Two satellite antennas sit on top of a drone's rear motor pods, and each needs a weather cover.

The antenna is a cylinder, 28 mm across and 24 high, standing centred on the flat floor of a dish. The dish is 45 mm across. Just inside its edge a ridge rises 2.5 mm from the floor, 41.6 across at its foot and 41.0 at its top; the flat outside the ridge is the cover's seat. The joint is made once and never opened.

Signals between 1.2 and 1.6 GHz must pass from the whole sky, so keep metal and carbon out, and keep the cover off the antenna. Expect rain, sun, −20 to 50 °C and knocks in a carrying case. 40,000 a year.

Polycarbonate passes the satellite signals and stands knocks in the cold. It must be a UV-stabilised grade, as the plain one turns brittle in the sun. The cap is one moulding with an even 1.6 mm wall, so it looks much the same to the antenna in every direction.

It is a plain cup, 29 mm high, 45 across at the rim and 37 at the top. That slope of about 8° a side is far more than the mould needs to release it, so there are no slides. Its edge at the top is rounded by 4 mm.

Inside, it clears the antenna by 3.4 mm above and about 3.5 mm at the sides. The rim is 41.8 mm across inside. It drops over the dish's ridge with 0.1 mm a side at the ridge's foot and 0.06 mm at its top, which centres it, and is glued on the flat outside. There are no screws or holes to leak. The gate is at the middle of the top, so the cup fills evenly.

The part in build123d (millimetres):

```python
"""RTK cap. Its rim, which stands on the dish's seat, lies at z = 28."""

from build123d import *

Z = Vector(0, 0, 1)
ADD = Mode.ADD
CUT = Mode.SUBTRACT
WALL = 2  # thickness of the dish's floor; the cap's own wall is 1.6
RTK_FOOT = 26
RTK_TOP = 57
RTK_D = 45
RTK_TOP_D = 37


def outline(plane, points, radius=0):
    face = Face(Wire.make_polygon([(u, v, 0) for u, v in points]))
    return plane * (face.fillet_2d(radius, face.vertices()) if radius else face)


def turned(profile, at=(0, 0, 0), way=Z, mode=ADD):
    """Revolves (radius, height) corners about the axis through at."""
    axis = Plane(at, z_dir=way)
    revolve(outline(Plane(at, x_dir=axis.x_dir, z_dir=-axis.y_dir), profile), Axis(at, way), mode=mode)


RTK_FLOOR = RTK_FOOT + WALL

with BuildPart() as cap:
    for wall, mode in ((0, ADD), (1.6, CUT)):
        with BuildPart(mode=mode) as form:
            turned([(0, RTK_FLOOR), (RTK_D / 2 - wall, RTK_FLOOR), (RTK_TOP_D / 2 - wall * 0.85, RTK_TOP - wall), (0, RTK_TOP - wall)])
            fillet(form.edges().sort_by(Axis.Z)[-1], 4 - wall)

result = cap.part
```
